Behind the magnets of an outrunner we need a ring that closes their magnetic circuit and holds them against spin.

Heights are from the motor's mounting face. The ring is glued on an aluminium spigot 84.76 mm across that reaches from 15.7 to 18, under a stop face at 18 that extends to radius 43.5. The spigot's lowest 1 mm is notched into fingers that stand between the magnets. Inside the ring are glued 42 magnets of alternating polarity, 5 mm wide, 1.5 mm thick and 8 mm long, from 8.7 to 16.7. Each weighs 0.45 g and gives about 0.97 T at its face. A fixed rim below ends at 7.0 and must never be touched; parts and bearings can shift the gap by almost 0.5 mm.

Top speed is 5,290 rpm and peak torque 2.8 N m. Every gram counts, as the motor also flies. It runs dry but uncovered. Quantity: 1,500 a year.

The ring has to be magnetic, so it is mild steel S235, turned and bored on the end of a tube, parted off and coated against rust, all but the bore. Paint there would fill the 0.02 mm a side that the glue needs, so the glue is spread over the whole bore and keeps the rust off. Starting from tube avoids boring away a solid disc.

Half of each magnet's flux runs sideways in the wall. With a 1.1 mm wall and 10.5 mm length, 0.97 T × 2.5 × 8/(1.1 × 10.5) gives 1.7 T if the flux spreads over the full length, and 2.2 T if it stays beside the magnet. That is near or past saturation, accepted to keep the ring near 25 g.

Strength isn't the limit: at 5,290 rpm the magnets and the ring's own mass cause about 8 MPa of hoop stress.

The bore is 84.8 mm, leaving 0.02 mm a side for glue. The lower edge stops at 7.5, 0.5 mm above the fixed rim. A 0.15 mm bevel at the top of the bore lets the ring seat fully in the spigot's corner.

The part in FreeCAD (millimetres):

```python
"""Rotor ring. Steel back ring that closes the magnets' flux.

Drawn with its lower edge at z = 0, which is 7.5 above the motor's mounting face.
"""

import FreeCAD as App
import Part
from FreeCAD import Vector

OUTER_R = 43.5
RIM_EDGE = 0.15  # bevel on both outer edges and on the top edge of the bore
BASE_RIM_TOP = 7
RIM_GAP = 0.5  # running gap over the base's rim
RING_Z, RING_TOP, RING_BORE_R = BASE_RIM_TOP + RIM_GAP, 18, 42.4

height = RING_TOP - RING_Z
ring = Part.makeCylinder(OUTER_R, height).cut(Part.makeCylinder(RING_BORE_R, height))
rims = [e for e in ring.Edges if isinstance(e.Curve, Part.Circle)]
bevelled = [
    e for e in rims
    if e.Curve.Radius > (OUTER_R + RING_BORE_R) / 2 or e.Curve.Center.z > height / 2
]
ring = ring.makeChamfer(RIM_EDGE, bevelled)

result = ring
Part.show(result)
```
